A spherical nitrogen bottle, 230 mm across and about 5.5 kg full, has to sit on a probe's inner frame with its pressure regulator beside it. Design the seat for both.

The datum is the frame's top face where the roll axis crosses it, with x outward. The bottle's centre is at x = 190, 40 mm up. Its lower part hangs between two rails whose inner sides are at y = ±114. A strap over the bottle pulls it down.

The frame has M4 threads, 11 mm deep, at (54, ±70), (190, ±137) and (290, ±137). The strap shares the middle pair. A bearing housing fills a radius of 45 mm round the axis.

The regulator weighs 0.55 kg. It seats on a face at x = 332 that looks outward, with M4 screws at y = ±36, 42 mm up. Its case reaches 20 mm above and below them. Six seats a year.

A sphere centres itself in a round hole, so the seat can be flat sheet, with no cradle to machine. I use 4 mm 5052, laser cut. The plate's top is 36 mm below the bottle's centre, so the hole is 2 x √(115² - 36²) = 218 mm. The strap presses the bottle onto that rim, and the hole's edge stays inside the rails.

The plate runs from x = 47, just clear of the bearing housing, to 318, and is 292 mm wide to cover the six threads. All six holes are 4.5 mm.

For the regulator I bend up one tab, 100 mm wide and 70 high, with a 5 mm inside radius. That backs the whole case, which ends at 62. The 4 mm sheet gives its M4 threads one full diameter of length, enough for half a kilogram, so no nuts are needed behind the tab.

The model, in build123d:

```python
"""Bottle plate."""

from math import atan2, sqrt, tan
from build123d import *

H_TOP = -290
BOTTLE_R = 115
BOTTLE_X = 190
BOTTLE_Z = -250
PLATE_T = 4
PLATE_END = 332
STRAP_Y = 137
PLATE_SCREWS = [(54, -70), (54, 70), (290, -137), (290, 137)]
PITCH = {3: 0.5, 4: 0.7, 5: 0.8, 6: 1, 8: 1.25, 10: 1.5, 12: 1.75}
UP = (0, 0, 1)
OUT = (1, 0, 0)
CUT = Mode.SUBTRACT


def facing(spot, way):
    return Location(Plane(origin=spot, z_dir=way))


def level(spots, z):
    return [(x, y, z) for x, y in spots]


def outline(corners, radius=0, plane=Plane.XY):
    with BuildSketch(plane) as sketch:
        Polygon(*corners, align=None)
        if radius:
            fillet(sketch.vertices(), radius)
    return sketch.sketch


def oblong(xs, ys, radius=0, plane=Plane.XY):
    return outline([(xs[0], ys[0]), (xs[1], ys[0]), (xs[1], ys[1]), (xs[0], ys[1])], radius, plane)


def half_section(*corners):
    return outline(corners, plane=Plane.XZ)


def drilled(spots, way, d, depth):
    """Plain holes in a face that looks along way."""
    with Locations(*[facing(spot, way) for spot in spots]):
        Cylinder(d / 2, depth, align=(Align.CENTER, Align.CENTER, Align.MAX), mode=CUT)


def tapped(spots, way, m, depth, through=False):
    """Metric coarse threads; a blind one has two pitches of drilled hole and the drill's point under it."""
    if through:
        return drilled(spots, way, m, depth)
    core, floor = (m - PITCH[m]) / 2, depth + 2 * PITCH[m]
    section = half_section((0, 0), (m / 2, 0), (m / 2, -depth), (core, -depth), (core, -floor), (0, -floor - 0.6 * core))
    with Locations(*[facing(spot, way) for spot in spots]):
        add(Solid.revolve(section.face(), 360, Axis.Z), mode=CUT)


def folded(line, t, radius, plane=Plane.XZ):
    """The section of a bent sheet: its middle line's corners, its thickness and its inside radius (or one for each bend)."""
    corners = [Vector(*c) for c in line]
    ways = [(b - a).normalized() for a, b in zip(corners, corners[1:])]
    lefts = [Vector(-w.Y, w.X) for w in ways]
    radii = radius if isinstance(radius, (list, tuple)) else [radius] * (len(line) - 2)
    edges = [Edge.make_line(c - n * (t / 2), c + n * (t / 2)) for c, n in ((corners[0], lefts[0]), (corners[-1], lefts[-1]))]
    for side in (-t / 2, t / 2):
        last = corners[0] + lefts[0] * side
        for k, r in enumerate(radii):
            turn = atan2(ways[k].cross(ways[k + 1]).Z, ways[k].dot(ways[k + 1]))
            middle = (r + t / 2) * (1 if turn > 0 else -1)
            centre = corners[k + 1] - ways[k] * (middle * tan(turn / 2)) + lefts[k] * middle
            arc = [centre + n * (side - middle) for n in (lefts[k], (lefts[k] + lefts[k + 1]).normalized(), lefts[k + 1])]
            edges += [Edge.make_line(last, arc[0]), Edge.make_three_point_arc(*arc)]
            last = arc[2]
        edges.append(Edge.make_line(last, corners[-1] + lefts[-1] * side))
    return plane * Face(Wire.combine(edges)[0])


with BuildPart() as p:
    extrude(oblong((47, 318), (-146, 146), 6), PLATE_T)
    extrude(folded([(310, PLATE_T / 2), (PLATE_END - PLATE_T / 2, PLATE_T / 2), (PLATE_END - PLATE_T / 2, 70)], PLATE_T, 5), 50, both=True)
    drilled([(BOTTLE_X, 0, PLATE_T)], UP, 2 * sqrt(BOTTLE_R ** 2 - (BOTTLE_Z - H_TOP - PLATE_T) ** 2), PLATE_T)  # the strap holds the bottle down on this rim
    drilled(level(PLATE_SCREWS + [(BOTTLE_X, -STRAP_Y), (BOTTLE_X, STRAP_Y)], PLATE_T), UP, 4.5, PLATE_T)
    tapped([(PLATE_END, s * 36, 42) for s in (-1, 1)], OUT, 4, PLATE_T, through=True)

result = p.part
```
